- Keeps the top of a sliding cupboard door upright. The door stands on rollers, so the guide carries no weight.
- Datum: underside of the ceiling, on the door's centre plane; z up.
- On the door's top edge sit plastic glides 20 mm in diameter, lying flat. Their tops run at z = -16, with rivet heads up to z = -15.1. A shut door sits 0.45 mm lower.
- To come out for washing, the door rises 10 mm and its foot swings forward.
- The glides must stay held by at least 7 mm in use.
- A second door runs 23 mm away on a parallel plane, with its own guide.
- A front rail hides everything down to z = -25.
- Side walls stand 1108 mm apart.
- Side load: a few newtons on a 1 in 12 ramp.
- Two per cupboard, 800 a year.

A downward-opening channel holds the glides sideways and leaves them free to rise. I fold it from 1 mm 430 stainless and spot weld its web to the ceiling.

The 23 mm door pitch sets the outside width. Inside, 21 mm remains, which gives the 20 mm glides 1 mm of play.

The legs are 25 mm, as deep as the front rail hides. They hold the glides by 9 mm, or 8.5 mm with the door shut. When the door is lifted 10 mm, its rivet heads still clear the web by 4 mm.

The legs are longer than the web is wide, so the second bend needs a gooseneck punch, a standard tool. At 1105 mm the channel slips between the walls with 1.5 mm at each end.

CAD program (CadQuery, mm):

```python
"""Guide."""

import cadquery as cq

WIDTH = 1200
T = 1
OVERHANG = 8
UPRIGHT = 38
BODY_X = WIDTH / 2 - OVERHANG
WALL_X = BODY_X - UPRIGHT
RAIL = 26
LANE = 23
TRACK_X = WALL_X - 1.5
GUIDE_H = RAIL - T

length = 2 * TRACK_X

inside = (
    cq.Workplane("XY", origin=(0, 0, -GUIDE_H))
    .box(length, LANE - 2 * T, GUIDE_H - T, centered=(True, True, False))
    .edges("|X and >Z")
    .fillet(T)
)

result = (
    cq.Workplane("XY", origin=(0, 0, -GUIDE_H))
    .box(length, LANE, GUIDE_H, centered=(True, True, False))
    .edges("|X and >Z")
    .fillet(2 * T)
    .cut(inside)
)
```
